Two short hydraulic cylinders tilt a stacker's forks, and each swings on a pair of trunnions. Design the bearing block for one trunnion: 1,200 a year, all alike.

Datum: the trunnion's axis, which is level and parallel to the flat upright steel beam that the block sits on. The trunnion is 20 mm in diameter and 25 long, in a pressed-in bush of 23 mm outside diameter and the same length. Next to it the cylinder has a square collar that reaches 33 mm above and below the axis and 12 mm toward the beam. It swings by up to 3.3° and must not touch the beam.

The rated load pushes the trunnion toward the beam with 7.6 kN; pulls the other way are small. The beam is 19 mm thick and can be tapped. The cylinder's barrel passes through a round window in it, 72 mm wide and centred on the cylinder. The cylinder must come off for new seals, and its trunnions can't be threaded into a fixed pair of bearings.

Since the trunnions can't enter fixed bearings, each block slides onto its trunnion first, and the pair is then screwed to the beam. The load presses the blocks against the beam, so the screws mainly locate them. With 0.5 mm of play beside the collar, a block overhangs the window's edge by 2.5 mm at most, and at least 22.5 of its 25 mm bear on the beam.

The axis stands 16 mm off the beam. At full swing the collar's corner reaches about 14 mm, which leaves 2. With the bore central, that makes the block 32 mm deep, and 4.5 mm of steel remain in front of and behind the bush.

It is 25 mm wide like the bush and 64 high. Two 9 mm holes for M8 screws run through it 22 mm above and below the axis, with 6 mm of steel to the bore and 5.5 to the ends.

Such a block is a slice of S355 flat bar: sawn, drilled, and reamed to 23 mm for the bush. The bush sees 7.6 kN on 20 x 25 mm, or 15 MPa.

CAD program (build123d, mm):

```python
"""Tilt block. Holds the bush of one trunnion; the load presses it onto the carriage's beam."""

from build123d import *

CLEAR = {3: 3.4, 4: 4.5, 5: 5.5, 6: 6.6, 8: 9, 10: 11, 12: 13.5, 16: 17.5}  # ISO 273 medium holes
X, Y, Z = Vector(1, 0, 0), Vector(0, 1, 0), Vector(0, 0, 1)
SIDES = (1, -1)
PIVOT_D = 20
TILT_BLOCK_W = 25
TILT_BLOCK_D = 32
TILT_BLOCK_H = 64
TILT_BLOCK_SCREW = 22


def at(point, way, x_dir=None):
    """The place whose z axis points along way."""
    way = Vector(way)
    return Location(Plane(origin=point, z_dir=way, x_dir=x_dir or (Y if abs(way.normalized().X) > 0.5 else X).cross(way).cross(way) * -1))


def rod(d, length, points, way=Z, mode=Mode.ADD):
    with Locations(*[at(p, way) for p in points]):
        Cylinder(d / 2, length, align=(Align.CENTER, Align.CENTER, Align.MIN), mode=mode)


def drill(d, depth, points, way):
    rod(d, depth, points, way, Mode.SUBTRACT)


with BuildPart() as part:
    Box(TILT_BLOCK_W, TILT_BLOCK_D, TILT_BLOCK_H)
    drill(PIVOT_D + 3, TILT_BLOCK_W, [(TILT_BLOCK_W / 2, 0, 0)], -X)
    drill(CLEAR[8], TILT_BLOCK_D, [(0, TILT_BLOCK_D / 2, s * TILT_BLOCK_SCREW) for s in SIDES], -Y)

result = part.part
```
